Inside the lid stands a square aluminium tube, 70 mm outside and 58 mm inside, that keeps room light from the optics. We need its top. It also carries the lamp head above and the beam splitter below, which are built up on it before it goes onto the tube.

All positions are from the tube's axis, y towards the camera.
- Tube: M3 threads in its end at (±20, ±32).
- Lamp head: 52 x 34 mm, standing on top, with M3 threads in its underside at (±22, ±13).
- Splitter's bracket: hangs against the underside, with M3 nuts at (±12, 22.5).
- Light: comes down from two mirrors on a 28 x 16 mm wedge in the lamp head and must pass freely.

Stray light spoils the readings. The lamp spots are aligned afterwards, at the lens tubes. Make it for 1,000 instruments a year, one in each.

All the neighbours meet this part on two parallel planes, so a flat plate is enough. I laser-cut it from 3 mm 6061-T6: outline, window and holes come in one operation, with no tool to pay for at 1,000 a year.

The plate is 74 mm square and laps 2 mm over the tube on every side. The window is 30 x 18 mm, 1 mm larger all round than the mirrors' wedge. The lamp head covers it fully, so no room light enters there.

There are ten 3.4 mm holes. Four screws go down into the tube and two down into the splitter's nuts, both beside the lamp head, where a key reaches them. The lamp head's four screws come up from below, which is possible because the head is fitted before the plate closes the tube.

Plain clearance holes are accurate enough, as the lamp spots are set later at the lens tubes. Black anodising keeps the underside from reflecting light towards the camera.

CAD program (OpenSCAD, mm):

```openscad
// Optics cap.

$fn = 96;

BODY = 35;
BODY_WALL = 6;
CAP_T = 3;
HEAD_L = 52;
HEAD_W = 34;
WEDGE_L = 28;
WEDGE_W = 16;

module four(x, y) {
    for (a = [x, -x], b = [y, -y])
        translate([a, b]) children();
}

module rounded(length, width, r) {
    offset(r = r) square([length - 2 * r, width - 2 * r], center = true);
}

module hole(d = 3.4) {
    circle(d = d);
}

linear_extrude(CAP_T)
    difference() {
        rounded(2 * BODY + 4, 2 * BODY + 4, r = 3);
        rounded(WEDGE_L + 2, WEDGE_W + 2, r = 3);
        four(20, BODY - BODY_WALL / 2) hole();          // Cap screw
        four(HEAD_L / 2 - 4, HEAD_W / 2 - 4) hole();    // Head screw
        for (x = [12, -12])
            translate([x, 22.5]) hole();                // Splitter screw
    }
```
